The top plate of a parts trolley holds a lift-out tray and steers the trolley as it rolls into its dock. Measure y forward from the dock's stop and x from the centreline.

- Dock guides: two plastic strips 588 mm apart, from y 56 to 776. The plate must centre the tray between them within 1.5 mm.
- The trolley may arrive slightly askew.
- Tray: a body 360 x 604 mm, centred at y 424, hanging by a rim 24 mm wide. A 2 mm radius lies under the rim. Loaded, up to 250 N. It is lifted out with two hands, by its ends.
- Supports: two flat bars, 60 mm wide, from y 2 to 651, centred at x ±232, with M8 threads at x ±248 (y 216, 239, 613, 636) and x ±232 (y 304, 548).
- The plate mustn't reach past the stop, at y 0.
- 80 a year.

Steering needs a close fit, and a skewed arrival needs a loose one. So only the leading half, 417 mm long, is 586 mm wide, with 1 mm to each guide. The rest is 568. The trolley can then turn about twice as far before it jams as with a full-length fit. Corners of 30 mm radius lead it in.

The plate is 5 mm 5052-H32, laser-cut flat, 824 mm long. The load is light and the bars lie only 20 mm from the tray opening. Past their ends, at y 651, the plate overhangs by 174 mm. Half the load on the tray's rim there, 125 N up to 99 mm out, bends the two 102 mm strips beside the opening to 15 MPa; the sheet yields at about 160.

That opening is 364.5 x 608.5 mm. It clears the radius under the rim by 0.25 mm all round, so the tray sits flat and within 1.25 mm of the middle. At each end a slot of 165 x 36 mm reaches 6 mm under the rim for the fingers. Twelve 9 mm holes take the screws.

The part in FreeCAD (millimetres):

```python
"""Trolley top. y runs into the dock, whose stop lies at y = 336: the brief's y is 336 minus this one. The underside is z = 0."""

import math

import FreeCAD as App
import Part
from FreeCAD import Vector

CLEAR = {3: 3.4, 4: 4.5, 5: 5.5, 6: 6.6, 8: 9, 10: 11.5}
CART_T = 5
CART_Y = (-489, 335)
CART_W = (568, 586)
CART_STEP = -82
CART_SCREWS = [(s * x, y) for s in (1, -1) for x, y in ((248, 120), (248, 97), (232, 32), (232, -212), (248, -277), (248, -300))]
TRAY_W = 360
TRAY_L = 604
TRAY_RIM = 24
TRAY_Y = -88
HAND_SLOT = (165, 36)


def outline(points):
    """A closed face through points; a third number rounds that corner."""
    corners = [Vector(p[0], p[1], 0) for p in points]
    bends = []
    for i, p in enumerate(points):
        corner = corners[i]
        if len(p) == 2:
            bends.append([corner])
            continue
        radius = p[2]
        back = (corners[i - 1] - corner).normalize()
        ahead = (corners[(i + 1) % len(corners)] - corner).normalize()
        half_angle = back.getAngle(ahead) / 2
        setback = radius / math.tan(half_angle)
        middle = corner + (back + ahead).normalize() * (radius / math.sin(half_angle) - radius)
        bends.append([corner + back * setback, middle, corner + ahead * setback])
    edges = []
    for i, bend in enumerate(bends):
        edges.append(Part.LineSegment(bends[i - 1][-1], bend[0]).toShape())
        if len(bend) == 3:
            edges.append(Part.Arc(*bend).toShape())
    return Part.Face(Part.Wire(edges))


def rounded_rectangle(width, length, radius, y):
    w, h = width / 2, length / 2
    return outline([(-w, y - h, radius), (w, y - h, radius), (w, y + h, radius), (-w, y + h, radius)])


def make_cart_top():
    front, rear = (w / 2 for w in CART_W)
    half = [(front, CART_Y[0], 30), (front, CART_STEP - 10), (rear, CART_STEP), (rear, CART_Y[1], 30)]
    top = outline(half + [(-p[0], *p[1:]) for p in half[::-1]]).extrude(Vector(0, 0, CART_T))

    openings = [rounded_rectangle(TRAY_W + 4.5, TRAY_L + 4.5, 3, TRAY_Y)]
    slot_pitch = TRAY_L + 2 * TRAY_RIM + HAND_SLOT[1] - 12
    for s in (1, -1):
        openings.append(rounded_rectangle(*HAND_SLOT, 10, TRAY_Y + s * slot_pitch / 2))
    cuts = [face.extrude(Vector(0, 0, CART_T)) for face in openings]
    cuts += [Part.makeCylinder(CLEAR[8] / 2, CART_T, Vector(x, y, 0)) for x, y in CART_SCREWS]
    return top.cut(cuts)


result = make_cart_top()
Part.show(result)
```
